10,000 times a year we need the small pinion of a winch servo's first compound gear. It turns at 2,400 rpm on a fixed, hardened 2 mm pin and carries 0.04 N m at stall. Upward from the thrust face it runs on, a moulded acetal wheel with a 1.4 mm web must be fixed to it with its top at 1.55; the wheel's bore will be made to suit the pinion. From 1.9 to 3.5 the pinion drives a 52-tooth brass wheel of module 0.3 and shift -0.4, at a centre distance of 9.64 mm and a ratio of 12:52. The next gear on the pin starts at 3.9. Grease is applied once, at assembly.

At stall the teeth take 0.04 N m / 1.8 mm = 22 N. Over a 1.6 mm contact width that is 46 MPa before tooth form, too much for plastic, so the pinion is free-cutting brass. Brass also runs directly on the hardened pin, in a bore of 2.03 mm, without a bush.

The blank is turned and reamed from rod, then hobbed on its bore, which keeps teeth and bore concentric. The hob passes over the whole 3.8 mm length. At one end the blank has been turned to 3.75 mm over 1.5 mm, which leaves only stubs of teeth. These stubs key into the acetal wheel, and the shoulder above them sets its height.

The full teeth are 2.3 mm long, so they overlap the driven wheel on both sides. A profile shift of +0.4 thickens the roots of only twelve teeth and leaves about 0.5 mm of metal over the bore.

CAD program (CadQuery, mm):

```python
"""Pinion 1, drawn upside down: z = 0 is its upper end, 3.85 above the thrust face, and the stubs, on top here, point down in the servo."""

import math
import cadquery as cq

MODULE, TEETH, SHIFT, THINNING = 0.3, 12, 0.4, 0.02
PRESSURE_ANGLE = 20
TIP_D = MODULE * (TEETH + 2 + 2 * SHIFT)

GEAR_BORE, LEAD_IN, MOUTH = 2.03, 0.3, 0.15
STUB_D, STUB_LENGTH = 3.75, 1.5
PINION_1_FACE = 2.3


def involute(a):
    return math.tan(a) - a


def flank_point(r, tooth, side):
    """Where a tooth's flank crosses the radius r; tooth 0 lies on +x, and side 0 is the tooth's middle."""
    pitch_r, angle = MODULE * TEETH / 2, math.radians(PRESSURE_ANGLE)
    half = (math.pi / 2 + 2 * SHIFT * math.tan(angle)) / TEETH - THINNING / 2 / pitch_r
    half += involute(angle) - involute(math.acos(min(pitch_r * math.cos(angle) / r, 1)))
    turn = 2 * math.pi * tooth / TEETH + side * half
    return r * math.cos(turn), r * math.sin(turn)


def gear_outline():
    """Involute teeth, one of them on +x."""
    tip_r = TIP_D / 2
    root_r = tip_r - 2.25 * MODULE
    start_r = MODULE * TEETH / 2 * math.cos(math.radians(PRESSURE_ANGLE))
    radii = [start_r + (tip_r - start_r) * part for part in (0, 0.1, 0.3, 0.6, 1)]
    outline = cq.Workplane("XY").moveTo(*flank_point(start_r, 0, -1))
    for tooth in range(TEETH):
        outline = (
            outline
            .spline([flank_point(r, tooth, -1) for r in radii[1:]], includeCurrent=True)
            .threePointArc(flank_point(tip_r, tooth, 0), flank_point(tip_r, tooth, 1))
            .spline([flank_point(r, tooth, 1) for r in radii[-2::-1]], includeCurrent=True)
            .lineTo(*flank_point(root_r, tooth, 1))
            .threePointArc(flank_point(root_r, tooth + 0.5, 0), flank_point(root_r, tooth + 1, -1))
            .lineTo(*flank_point(start_r, tooth + 1, -1))
        )
    return outline.close()


def round_piece(*points):
    """A round piece, from the (diameter, height) points of its section."""
    section = cq.Workplane("XZ").polyline([(d / 2, z) for d, z in points]).close()
    return section.revolve(360, (0, 0), (0, 1))


face = PINION_1_FACE
length, over_d = face + STUB_LENGTH, TIP_D + 1

around_stub = round_piece(
    (over_d, face),
    (STUB_D, face),
    (STUB_D, length - LEAD_IN),
    (STUB_D - LEAD_IN, length),
    (over_d, length),
)
bore = round_piece(
    (0, 0),
    (GEAR_BORE, 0),
    (GEAR_BORE, length - MOUTH),
    (GEAR_BORE + 2 * MOUTH, length),
    (0, length),
)

result = gear_outline().extrude(length).cut(around_stub).cut(bore)
```
